- Purpose: the left side wall of a sloping scrap tray. It keeps cable sleeves and copper braid off a linear rail.
- Datum: x = 0 at the machine's middle, y = 0 at the rear face of the deflector in front, z = 0 on the machine bed.
- The bed's scrap opening has its left edge at x = -62, from y = 0 to 93.
- The tray's left edge meets this wall at x = -62. It rises at 55 degrees from y = 94, z = 0 to y = 140, z = 66.
- Fixing: one M4 thread in the bed at x = -74, y = 11.5.
- Keep clear of: a buffer block beyond x = -68 from y = 29; rail carriages beyond x = -68 from y = 73; a moving plate at z = 72.
- Load: falling sleeves of about 0.2 kg.
- 150 a year.

Only a few millimetres separate the opening's edge from the rail carriages, so the wall has to be thin and upright. A 1.52 mm sheet with its inner face at x = -62 continues the opening's edge and leaves 4.5 mm to the carriages.

It is 67 mm high, which covers the tray's top and passes 5 mm under the moving plate. It starts 0.5 mm behind the deflector and ends at y = 142, just past the tray.

A full-length foot would hit the buffer block. One tab, 22 mm wide, folds outward at the front instead and ends 6.5 mm before the block. A 2 mm relief behind the tab lets it fold without tearing the wall. Its 5 mm hole gives the M4 screw some play, since the tray is welded to the wall.

Stainless 304 needs no coating, which braid would scrape off. The outline is laser-cut.

CAD program (build123d, mm):

```python
"""Tray cheek. x and z are as in the brief; y runs from the machine's front, so the brief's y = 0 is y = 490 here."""

from build123d import *

SHEET = 1.52
BEND_R = 1.6
DROP_X0 = -62
DEFLECTOR_Y1 = 490
DEFLECTOR_FOOT = 20
DEFLECTOR_GAP = 0.5
TAB_W = 22
FENCE_X = 134
FENCE_Y = 552
FENCE_H = 67
TRAY_END = 632
CHEEK_Y = DEFLECTOR_Y1 + DEFLECTOR_GAP
TRAY_SCREWS = [(DROP_X0 - 12, CHEEK_Y + TAB_W / 2), (FENCE_X - TAB_W / 2, FENCE_Y + 12)]
UP = (0, 0, 1)
BACK = (0, 1, 0)
RIGHT = (1, 0, 0)
ON = (Align.CENTER, Align.CENTER, Align.MIN)


def facing(at, way, x=None):
    """A place whose z axis looks along way."""
    way = Vector(way).normalized()
    x = Vector(x or (BACK if abs(way.X) > 0.9 else RIGHT))
    return Plane(at, x_dir=x - way * x.dot(way), z_dir=way).location


def outline(*corners):
    """A sketch through corners (u, v), or (u, v, radius) where they are rounded."""
    with BuildSketch() as sketch:
        Polygon(*[c[:2] for c in corners], align=None)
        for u, v, radius in (c for c in corners if len(c) > 2):
            fillet(sketch.vertices().sort_by_distance((u, v, 0))[0], radius)
    return sketch.sketch


def folded(line, t, radii):
    """Section of folded sheet: line is one face, the metal lies to its left, radii are the inside ones."""
    points = [Vector(*p) for p in line]
    ways = [(b - a).normalized() for a, b in zip(points, points[1:])]
    lefts = [Vector(-w.Y, w.X) for w in ways]
    near, far = [line[0]], [tuple(points[0] + lefts[0] * t)[:2]]
    for p, a, b, r in zip(points[1:], lefts, lefts[1:], radii):
        q, outside = p + (a + b) * (t / (1 + a.dot(b))), a.cross(b).Z > 0
        near.append((p.X, p.Y, r + t * outside))
        far.append((q.X, q.Y, r + t * (not outside)))
    return outline(*near, line[-1], tuple(points[-1] + lefts[-1] * t)[:2], *far[::-1])


def prism(sketch, axis, start, end, mode=Mode.ADD):
    """Extrudes a sketch along x (drawn in y, z), y (drawn in x, z) or z."""
    plane, way = {"x": (Plane.YZ.offset(start), RIGHT), "y": (Plane.XZ.offset(-start), BACK), "z": (Plane.XY.offset(start), UP)}[axis]
    extrude(plane * sketch, amount=end - start, dir=way, mode=mode)


def rounds(points, way, d, length, mode=Mode.ADD):
    with Locations(*[facing(p, way) for p in points]):
        Cylinder(d / 2, length, align=ON, mode=mode)


def holes(points, way, d, depth):
    rounds(points, way, d, depth, Mode.SUBTRACT)


def window(u0, u1, v0, v1, *radius):
    return outline((u0, v0, *radius), (u1, v0, *radius), (u1, v1, *radius), (u0, v1, *radius))


def foot_tab(axis, wall, toe, middle):
    """Folds a tab out of the lower edge of a wall that runs along the axis, with a relief at each side; wall is its face away from the toe."""
    high, line = BEND_R + SHEET + 1, [(wall, BEND_R + SHEET + 2), (wall, 0), (toe, 0)]
    prism(window(wall - 2 * SHEET, wall + 2 * SHEET, 0, high), axis, middle - TAB_W / 2 - 2, middle + TAB_W / 2 + 2, Mode.SUBTRACT)
    prism(folded(line if toe > wall else line[::-1], SHEET, [BEND_R]), axis, middle - TAB_W / 2, middle + TAB_W / 2)


x, y = TRAY_SCREWS[0]
with BuildPart() as cheek:
    prism(outline((CHEEK_Y, 0), (TRAY_END, 0), (TRAY_END, FENCE_H, 2), (CHEEK_Y, FENCE_H)), "x", DROP_X0 - SHEET, DROP_X0)
    foot_tab("y", DROP_X0, DROP_X0 - DEFLECTOR_FOOT, y)
    holes([(x, y, 0)], UP, 5, SHEET)

result = cheek.part
```
